- Job: floor and side walls of the closed hull of a tracked load carrier. It holds drives, batteries and electrics.
- Datum: y forward from the hull's rear end, z up from the ground.
- Two 50 mm square tubes (corner radius 6) cross it at y 448 and 958, z 126, and carry the tracks. Hull and load rest on them: 1.4 kN at each of four crossings, doubled on bumps.
- Drive plates stand against the inner faces, 484 apart. On each side: a 35 mm shaft at y 118, z 162; four M10 bolts on 156 x 108; four M12 bolt tips on a 92 square.
- Deck rails, 30 wide, sit on the walls at z 345, centred 470 apart.
- A front wall closes it at y 1398, leaning back 45 degrees below z 152.
- Track edges are 530 apart; keep 50 mm off the ground.
- Lead batteries inside need air, low and high, through louvred plugs for 50 mm holes. Water condenses inside.
- 120 a year.

The floor and both walls are one sheet, so two bends replace two long corner welds. I use 3 mm S235, laser-cut and bent to a U 490 mm wide, which fits the drive plates and leaves 20 mm to each track. The underside is at 66 mm.

The tube openings are 51 mm square and set half a millimetre low, so that the walls rest on the tubes' tops. At 1.4 kN over 38 mm of flat, 3 mm sheet sees 12 MPa, or 25 on a bump.

Each wall has a 50 mm shaft hole, four 11 mm holes for the plate's bolts and four 14 mm holes where the bearing bolts' tips come through. Each also has one vent hole low and one high. The front is cut at 45 degrees to meet the raked wall. Two 8 mm holes drain the floor.

CAD program (FreeCAD, mm):

```python
"""Hull tub. The solid's rear end lies at y = 52, and its z starts at the underside, 66 above the ground."""

import math
import FreeCAD as App
import Part
from FreeCAD import Vector

SIDES = (-1, 1)
THIN = 3
MEDIUM = 5
CLEAR = {3: 3.4, 4: 4.5, 5: 5.5, 6: 6.6, 8: 9, 10: 11, 12: 13.5}  # ISO 273 medium
DECK_Z = 380
TUBE = 30
FRAME_TOP = DECK_Z - THIN
FRAME_Z = FRAME_TOP - TUBE / 2
GASKET_SQUEEZED = 2
RAIL_Z = FRAME_Z - GASKET_SQUEEZED
HULL_TOP = RAIL_Z - TUBE / 2
PANEL_Y = 42
HULL_W, HULL_Z, HULL_YS = 490, 66, (PANEL_Y + THIN + GASKET_SQUEEZED + MEDIUM, 1450)
FLOOR_Z = HULL_Z + THIN
BOW_Y, BOW_RAKE = 1370, 45  # the bow lies inside the tracks' outline, so that they meet a kerb first
BOW_Z = FLOOR_Z + THIN + (HULL_YS[1] - BOW_Y) * math.tan(math.radians(BOW_RAKE))
DRAIN_D, DRAIN_YS = 8, (160, 1250)  # for condensed water
VENT_D, VENTS = 50, [(700, 180), (890, 310)]  # in both walls: 15 cm2 low and 15 cm2 high, for the 12 that EN 62485 asks of these batteries
MEMBER = 50
MEMBER_R = 6
MEMBER_YS = (500, 1010)
MEMBER_Z = 126
MEMBER_PLAY = 1
SPROCKET_Y = 170
AXIS_Z = 162
DRIVE_BOLTS = (156, 108)
SHAFT_HOLE = 50
UCF_E = 92  # bolt spacing
UCF_HOLE = 14  # bolt hole


def grid(dx, dy):
    return [(a * dx / 2, b * dy / 2) for a in SIDES for b in SIDES]


def channel(width, height, t, radius, ys):
    """Bent U that stands on its web and runs along y."""
    w = width / 2
    points = [(-w, 0), (w, 0), (w, height), (w - t, height), (w - t, t), (t - w, t), (t - w, height), (-w, height), (-w, 0)]
    section = Part.Face(Part.makePolygon([Vector(x, ys[0], z) for x, z in points]))
    solid = section.extrude(Vector(0, ys[1] - ys[0], 0))
    for r, x, z in ((radius, w - t, t), (radius + t, w, 0)):
        bends = [e for e in solid.Edges if abs(abs(e.CenterOfMass.x) - x) < 0.01 and abs(e.CenterOfMass.z - z) < 0.01]
        solid = solid.makeFillet(r, bends)
    return solid


def cross_hole(y, z, d):
    """Cylinder along x through both walls."""
    return Part.makeCylinder(d / 2, 2 * HULL_W, Vector(-HULL_W, y, z), Vector(1, 0, 0))


tub = channel(HULL_W, HULL_TOP - HULL_Z, THIN, THIN, HULL_YS)

bow = [(BOW_Y, 0), (HULL_YS[1], 0), (HULL_YS[1], BOW_Z - HULL_Z), (BOW_Y, 2 * THIN), (BOW_Y, 0)]
bow_face = Part.Face(Part.makePolygon([Vector(-HULL_W, y, z) for y, z in bow]))
cuts = [bow_face.extrude(Vector(2 * HULL_W, 0, 0))]

axis_z = AXIS_Z - HULL_Z
cuts.append(cross_hole(SPROCKET_Y, axis_z, SHAFT_HOLE))
for dy, dz in grid(*DRIVE_BOLTS):
    cuts.append(cross_hole(SPROCKET_Y + dy, axis_z + dz, CLEAR[10]))
for dy, dz in grid(UCF_E, UCF_E):
    cuts.append(cross_hole(SPROCKET_Y + dy, axis_z + dz, UCF_HOLE))  # for the tips of the bearing's bolts

opening = MEMBER + MEMBER_PLAY
for y in MEMBER_YS:
    z = MEMBER_Z - HULL_Z - MEMBER_PLAY / 2  # the walls rest on the tubes
    box = Part.makeBox(2 * HULL_W, opening, opening, Vector(-HULL_W, y - opening / 2, z - opening / 2))
    cuts.append(box.makeFillet(MEMBER_R, [e for e in box.Edges if e.Length > HULL_W]))

for y, z in VENTS:
    cuts.append(cross_hole(y, z - HULL_Z, VENT_D))

for y in DRAIN_YS:
    cuts.append(Part.makeCylinder(DRAIN_D / 2, THIN, Vector(0, y, 0)))

result = tub.cut(cuts)
Part.show(result)
```
